A walking toy's left shin is a two-part shell, and this is its inner half, needed 200,000 times a year. Places are (mm behind the crank axle, mm above the floor), with depths from the toy's middle. The outer half meets it at depth 22, with 2 mm pegs at (−5, 17) and (10.2, 7.2), 1.8 long, and at (−6, 32.6) and (0.6, 32.4), reaching depth 17.8 through a thigh plate that enters from above between 19.3 and 21.9. A trim plate lies at depth 17.6, with 2 mm pegs, 1.6 long, at (−8.6, 27) and (9.6, 24). A toe hugs the ankle at depth 18.9, its 2.14 mm pin at (−1.5, 4.2); the sole later closes the underside at height 3. A heel spur, hinged from the outer half at (19.4, 10.8) with its near face at depth 22.15, must hold its pose. The foot may be pulled with 5 N. Each peg is 1.9 mm thick, with four narrow ribs, 2.1 mm across, that grip a 2 mm hole.

The thigh plate sets the hollow: the inner wall runs from depth 19.2 to 17.6, 1.6 mm thick, and the top is cut open to let the thigh in. The long pegs pass through the thigh into this wall. Between the lead-ins of hole and peg they bear on 0.95 mm of it. A 5 N pull forward or back at the floor acts 32.5 mm below these pegs, which stand 6.6 mm apart, so it loads each with 5 × 32.5 / 6.6 = 25 N. Even if this wall took all of that, the peg, once its ribs have given, would press with 25 / (1.9 × 0.95) = 14 MPa. ABS yields near 40 MPa, so the wall holds.

The short pegs enter 4 mm bosses, 2.1 mm deep, so they never bottom. The trim plate's holes go through the wall.

The toe's pin rises into a slot that is open below. The toe need not be sprung over the ankle by the length of its pins, and the sole then shuts the pin in.

The spur is braked by a leaf moulded on the rear edge, 1 mm thick. Its pad overlaps the spur by 0.12 mm at about 4.75 mm from the root, a strain of 3 × 1 × 0.12 / (2 × 4.75²) = 0.8 %. ABS takes that.

The shell is injection moulded, and its parting steps up in the openings for thigh and toe.

The model, in CadQuery:

```python
"""Left inner shin."""

import math
import cadquery as cq

WALL = 1.2
DRAFT = math.tan(math.radians(1))
LEAD_IN = 0.3
PEG = 2.0
BOSS = 4.0
TOE_PIVOT = (-1.5, 4.2)
THIGH_X = (19.3, 21.9)
THIGH_WAY = [(-12.1, 40.5), (-10.8, 36.5), (4.7, 31), (6.4, 36.5)]  # through the top of the inner shin
SHIN_SEAM, SHIN_INNER, ANKLE_X, ANKLE_Z = 22, 17.6, (18.9, 29.5), 3
SHIN = [(-15, 35.4), (-11.8, 39.1), (-2.5, 37.8), (14.5, 29.5), (16.5, 9.5), (1, 8.2), (-10.2, 12.6)]
SHIN_ROOM = [(-13.7, 35.1), (-11.3, 37.8), (-2.8, 36.6), (13.3, 28.7), (15.2, 10.6), (1.2, 9.4), (-9.2, 13.5)]
KNEE, KNEE_X = [(-17.8, 36.6, 1.5), (-17.2, 38.7, 1), (-12, 39.6, 1), (-10.4, 36), (-9.7, 16), (-11.2, 16)], (18.3, 26.2)
KNEE_ROOM = [(-16.3, 36.4), (-16, 37.5), (-12, 38.1), (-11.5, 31), (-14.6, 31)]
KNEE_POCKET = [(-0.1, [(-17, 29.4), (-13.7, 29.2), (-13.7, 25.4), (-15.5, 24.6)]), (1.1, [(-17, 29.35), (-13.75, 29.15), (-13.75, 25.45), (-15.5, 24.65)]),
               (1.7, [(-17, 29.3), (-13.9, 29.1), (-14.2, 28.2), (-16, 27.8)])]  # from the seam
BAND = [(-11.7, 16.4), (-10.9, 12.1), (0.5, 8.1), (0.5, 14.6)]
ANKLE = [(-7.6, ANKLE_Z), (-7.6, 9.8), (-6, 12.6), (13.6, 11), (13, ANKLE_Z, 1)]
ANKLE_ROOM = [(-6.4, 4.2), (-6.4, 9.6), (-4.6, 13), (12.4, 12), (11.9, 4.2)]
ANKLE_ROLL, ANKLE_R = (-8, 6.9), 3.2
THIGH_PEGS, SHIN_PEGS, PLATE_PEGS = [(-6, 32.6), (0.6, 32.4)], [(-5, 17), (10.2, 7.2)], [(-8.6, 27), (9.6, 24)]
TOE_PIN = 2.2
SPUR_EYE = (22.15, 24.85)
SPUR_LUG = [(15, 8.7), (21.9, 8.4, 2.3), (21.9, 13.3, 2.3), (15, 13.6)]
SPUR_LEAF, SPUR_PAD, SPUR_PRELOAD = 1, [(20.6, 9.9), (21.6, 9.9), (21.6, 11.7), (20.6, 11.7)], 0.12  # the inner lug is a leaf that brakes the spur


def sketch(h, corners):
    """A closed outline at x = h from its corners, each rounded by its own radius."""
    spots = [cq.Vector(c[0], c[1]) for c in corners]
    path = cq.Workplane("YZ", origin=(h, 0, 0))
    for k, corner in enumerate(corners):
        here = spots[k]
        ends = [here]
        if len(corner) == 3:
            back = (spots[k - 1] - here).normalized()
            on = (spots[(k + 1) % len(spots)] - here).normalized()
            half = back.getAngle(on) / 2
            run, rise = corner[2] / math.tan(half), corner[2] / math.sin(half) - corner[2]
            ends = [here + back * run, here + (back + on).normalized() * rise, here + on * run]
        if k:
            path = path.lineTo(ends[0].x, ends[0].y)
        else:
            path = path.moveTo(ends[0].x, ends[0].y)
        if len(ends) == 3:
            path = path.threePointArc(ends[1], ends[2])
    return path.close()


def inset(corners, by):
    """The outline moved inward by so much."""
    spots = [cq.Vector(c[0], c[1]) for c in corners]
    turn = math.copysign(1, sum(a.cross(b).z for a, b in zip(spots, spots[1:] + spots[:1])))
    moved = []
    for k, corner in enumerate(corners):
        a, b = (spots[k] - spots[k - 1]).normalized(), (spots[(k + 1) % len(spots)] - spots[k]).normalized()
        spot = spots[k] + cq.Vector(-a.y - b.y, a.x + b.x) * (turn * by / (1 + a.dot(b)))
        moved.append((spot.x, spot.y, *(max(r - by * math.copysign(1, turn * a.cross(b).z), 0.1) for r in corner[2:])))
    return moved


def lofted(sections):
    """A body through outlines, each given as (level, corners)."""
    return cq.Workplane(obj=cq.Solid.makeLoft([sketch(h, corners).val() for h, corners in sections], True))


def pad(corners, start, end, edge=0):
    """A drafted extrusion, widest at its start, with a chamfer round its end."""
    lean, way = abs(end - start) * DRAFT, math.copysign(1, end - start)
    rim = [(end - way * edge, inset(corners, lean))] if edge else []
    return lofted([(start, corners), *rim, (end, inset(corners, lean + edge))])


def turned(at, profile):
    """A round body about the axis along x through at, from corners (radius, level)."""
    return (
        cq.Workplane("XY", origin=(0, *at))
        .polyline([(h, r) for r, h in profile])
        .close()
        .revolve(360, (0, 0), (1, 0))
    )


def boss(at, d, start, end):
    """A drafted round post, widest at its start."""
    return turned(at, [(0, start), (d / 2, start), (d / 2 - abs(end - start) * DRAFT, end), (0, end)])


def bore(at, d, mouth, end):
    """A straight hole with a lead-in at its mouth."""
    way, lead = math.copysign(1, end - mouth), LEAD_IN / 2
    return turned(at, [(0, mouth - way * lead), (d / 2 + 2 * lead, mouth - way * lead), (d / 2, mouth + way * lead), (d / 2, end), (0, end)])


def ankle(end):
    """The block under the shin half, from the seam out to end, with the roll that the toe hugs."""
    roll = turned(ANKLE_ROLL, [(0, SHIN_SEAM), (ANKLE_R, SHIN_SEAM), (ANKLE_R - 0.15, end + 0.5), (ANKLE_R - 0.6, end), (0, end)])
    return [pad(ANKLE, SHIN_SEAM, end), roll]


def ankle_room(end):
    """Its hollow, and the slot that takes the toe's pin from below."""
    (y, z), r = TOE_PIVOT, TOE_PIN / 2
    slot = [(y + r + LEAD_IN, ANKLE_Z - 0.2), (y + r, ANKLE_Z + 0.4), (y + r, z + r, r - 0.01),
            (y - r, z + r, r - 0.01), (y - r, ANKLE_Z + 0.4), (y - r - LEAD_IN, ANKLE_Z - 0.2)]
    return [pad(ANKLE_ROOM, SHIN_SEAM + 0.1, end + WALL),
            boss(ANKLE_ROLL, 2 * (ANKLE_R - WALL), SHIN_SEAM + 0.1, end + WALL + 0.1),
            sketch(SHIN_SEAM + 1, slot).extrude(end - 0.05 - (SHIN_SEAM + 1))]


def make_left_inner_shin():
    shin = (
        pad(SHIN, SHIN_SEAM, SHIN_INNER, 0.4)
        .union(pad(KNEE, SHIN_SEAM, KNEE_X[0], 0.6))
        .union(pad(BAND, SHIN_SEAM, SHIN_INNER + 0.1, 0.3))
    )
    for body in ankle(ANKLE_X[0]):
        shin = shin.union(body)
    shin = (
        shin.union(pad(SPUR_LUG, SHIN_SEAM, SHIN_SEAM - SPUR_LEAF, 0.3))
        .union(pad(SPUR_PAD, SHIN_SEAM, SPUR_EYE[0] + SPUR_PRELOAD))
        .cut(pad(SHIN_ROOM, SHIN_SEAM + 0.1, THIGH_X[0] - 0.1))
        .cut(pad(KNEE_ROOM, SHIN_SEAM + 0.1, KNEE_X[0] + 1.3))
    )
    for room in ankle_room(ANKLE_X[0]):
        shin = shin.cut(room)
    shin = (
        shin.cut(lofted([(SHIN_SEAM - x, corners) for x, corners in KNEE_POCKET]))
        .cut(pad(THIGH_WAY, SHIN_SEAM + 0.1, THIGH_X[0] - 0.1))
    )
    for at in SHIN_PEGS:
        shin = shin.union(boss(at, BOSS, ANKLE_X[0] + 0.1, SHIN_SEAM))
        shin = shin.cut(bore(at, PEG, SHIN_SEAM, SHIN_SEAM - 2.1))
    for at in THIGH_PEGS:
        shin = shin.cut(bore(at, PEG, THIGH_X[0] - 0.1, SHIN_INNER - 1))
    for at in PLATE_PEGS:
        shin = shin.cut(bore(at, PEG, SHIN_INNER, THIGH_X[0]))
    return shin


result = make_left_inner_shin()
```
